Design the dark front panel of a mobile robot, which is fixed to a round plastic nose of about 572 mm radius that leans back 4°. From 38° on each side the nose turns into corners of 137 mm radius. Behind the panel it is open from its foot, at 73 mm, up to 175 mm; the opening is 753 mm wide at the foot and 728 at the top. In it a steel stay stands just behind the panel and takes the push on the stop button. Heights are from the floor, angles from straight ahead. A laser scanner, 538 mm ahead of the robot's middle, looks out at 158 mm height and needs a free view of 200°. At the front right, 86 mm up, the panel holds a stop button for a 16 mm hole, two 12 mm push buttons and a 14 mm socket, none of which can sit on a curved face. The stop button can clamp no more than 3.5 mm, and its legend disc takes 0.5 mm of that. Below it a metal band ends at 72 mm, with a notch on each side from 24.3° to 37.5°, down to 52 mm, that the panel should fill. Indoor use; 300 a year.

The scanner sets the main opening. A slot 714 mm wide, from 141 to 172 mm high, ends behind the scanner on both sides and so leaves it about 209°. The panel is thermoformed from black 3 mm ABS, coloured through, so the routed edges need no paint. It leans 3.8°, a little less than the nose, and the glue line opens toward the top. It is 796 mm wide at the foot and 754 at its upper edge, at 182 mm. The controls can't seat on a curve, so they get a flat field, sunk 9 mm, with sloping sides that leave the tool. The left side has the same field, without holes. Holes of 16.2, 12.2 and 14.2 mm suit their barrels. With its legend the stop button clamps 3.5 mm, which is just its limit, so the formed wall must not be thicker than 3 mm there; the others have thread to spare. Two tabs reach down to 53 mm and, seen from ahead, fill the band's notches with about 1 mm of air. They belong to the flat fields, and so lie 2 to 9 mm behind the band's face. Bonding leaves no screw heads in the face.

CAD program (CadQuery, mm):

```python
"""Fascia."""

import math
import cadquery as cq


def sin(degrees):
    return math.sin(math.radians(degrees))


def cos(degrees):
    return math.cos(math.radians(degrees))


def tan(degrees):
    return math.tan(math.radians(degrees))


def by_bearing(bearing, radius):
    """A place in plan, by its angle from the nose toward the left side."""
    return radius * sin(bearing), -radius * cos(bearing)


BODY_R = 575
HALF_W = 410
CORNER_R = 140
CORNER_X = HALF_W - CORNER_R
CORNER_AT = math.degrees(math.asin(CORNER_X / (BODY_R - CORNER_R)))
CORNER_Y = (BODY_R - CORNER_R) * cos(CORNER_AT)
BAND_T = 3
NOTCH_AT, NOTCH_Z, NOTCH_R = (24.3, 37.5), 52, 18  # where the fascia's tabs dip into the band
SHELL_INSET = 3
SHELL_FOOT = 73
FACE_LEAN = 4
FASCIA_T, FASCIA_TOP, FASCIA_FOOT_X, FASCIA_TOP_X, TAB_ROOT = 3, 182, 398, 377, 3.2
FASCIA_BOND, FASCIA_LEAN = 0.1, FACE_LEAN - 0.2  # its glue line opens toward the shoulder
SLOT_W, SLOT_Z, SLOT_R = 714, (141, 172), 8
FIELD_AT, FIELD_DEPTH, FIELD_Z, FIELD_FLANK = 29, 9, 86, 35  # the flat field for the controls, and its blank twin on the left
FIELD_EDGE = [(-130, -60), (130, -60), (130, 30), (-57, 30), (-130, -22)]  # outward along the fascia, and up from the controls
STOP_U, BUTTON_US, PORT_U, STOP_HOLE, BUTTON_HOLE, PORT_HOLE = 54, (23, 5), -17, 16.2, 12.2, 14.2


def body_outline(inset, z):
    """The front half of the body in plan, at height z."""
    side = HALF_W - inset
    x, y = by_bearing(CORNER_AT, BODY_R - inset)
    return (
        cq.Workplane("XY", origin=(0, 0, z))
        .moveTo(-side, 0)
        .lineTo(-side, -CORNER_Y)
        .tangentArcPoint((-x, y), relative=False)
        .tangentArcPoint((x, y), relative=False)
        .tangentArcPoint((side, -CORNER_Y), relative=False)
        .lineTo(side, 0)
        .close()
    )


def facing(bearing, radius, z, lean=0):
    """A plane that looks out at that bearing and leans back; its x runs toward greater bearings."""
    return cq.Plane(
        origin=(*by_bearing(bearing, radius), z),
        xDir=(cos(bearing), sin(bearing), 0),
        normal=(sin(bearing) * cos(lean), -cos(bearing) * cos(lean), sin(lean)),
    )


def fascia_panel():
    """Seen from the front: slanted ends, two tabs, the scanner's slot."""
    inner, outer = BODY_R * sin(NOTCH_AT[0]) + 1, (BODY_R - BAND_T) * sin(NOTCH_AT[1]) - 1
    back = -(CORNER_Y + 20)
    half = [
        (inner, SHELL_FOOT),
        (inner, NOTCH_Z + 1),
        (outer, NOTCH_Z + 1),
        (outer, SHELL_FOOT),
        (FASCIA_FOOT_X, SHELL_FOOT),
        (FASCIA_TOP_X, FASCIA_TOP),
    ]
    roots = cq.selectors.BoxSelector(
        (-outer - 1, back - BODY_R, SHELL_FOOT - 1), (outer + 1, back, SHELL_FOOT + 1)
    )
    panel = (
        cq.Workplane("XZ", origin=(0, back, 0))
        .polyline(half + [(-x, z) for x, z in reversed(half)])
        .close()
        .extrude(BODY_R)
        .edges("|Y").edges(">Z").fillet(SLOT_R)
        .edges("|Y").edges("<Z").fillet(NOTCH_R - 2)
        .edges("|Y").edges(roots).fillet(TAB_ROOT)
    )
    slot = (
        cq.Workplane("XZ", origin=(0, back, sum(SLOT_Z) / 2))
        .rect(SLOT_W, SLOT_Z[1] - SLOT_Z[0])
        .extrude(BODY_R)
        .edges("|Y").fillet(SLOT_R)
    )
    return panel.cut(slot)


FASCIA_INSET = SHELL_INSET - FASCIA_BOND - FASCIA_T
FIELD_R = BODY_R - FASCIA_INSET - (FIELD_Z - SHELL_FOOT) * tan(FASCIA_LEAN) - FIELD_DEPTH
FIELD = facing(-FIELD_AT, FIELD_R, FIELD_Z, FASCIA_LEAN)
CONTROLS = [(-STOP_U, STOP_HOLE), *[(-u, BUTTON_HOLE) for u in BUTTON_US], (-PORT_U, PORT_HOLE)]


def field_edge(amount):
    """The field's edge, moved outward by amount with its corners kept sharp."""
    points = []
    for i, (x, y) in enumerate(FIELD_EDGE):
        before, after = FIELD_EDGE[i - 1], FIELD_EDGE[(i + 1) % len(FIELD_EDGE)]
        a, b = math.dist(before, (x, y)), math.dist((x, y), after)
        ax, ay = (x - before[0]) / a, (y - before[1]) / a
        bx, by = (after[0] - x) / b, (after[1] - y) / b
        reach = amount / (ax * by - ay * bx)
        points.append((x + reach * (ax - bx), y + reach * (ay - by)))
    return points


def fascia_form(depth, low=NOTCH_Z - 10, high=FASCIA_TOP + 10):
    """All that lies behind the fascia's face, from depth under it."""
    inset = FASCIA_INSET + depth + (low - SHELL_FOOT) * tan(FASCIA_LEAN)
    form = body_outline(inset, low).extrude(high - low, taper=FASCIA_LEAN)
    spread = depth * tan(FIELD_FLANK / 2)
    field = (
        cq.Workplane(facing(FIELD_AT, FIELD_R, FIELD_Z, FASCIA_LEAN))
        .workplane(offset=-depth)
        .polyline(field_edge(spread))
        .close()
        .workplane(offset=2 * FIELD_DEPTH)
        .polyline(field_edge(spread + 2 * FIELD_DEPTH * tan(90 - FIELD_FLANK)))
        .close()
        .loft()
    )
    return form.cut(field).cut(field.mirror("YZ"))


fascia = fascia_panel().intersect(fascia_form(0)).cut(fascia_form(FASCIA_T))
for u, hole in CONTROLS:
    fascia = fascia.cut(
        cq.Workplane(FIELD).moveTo(u, 0).circle(hole / 2).extrude(2 * FASCIA_T, both=True)
    )

result = fascia
```
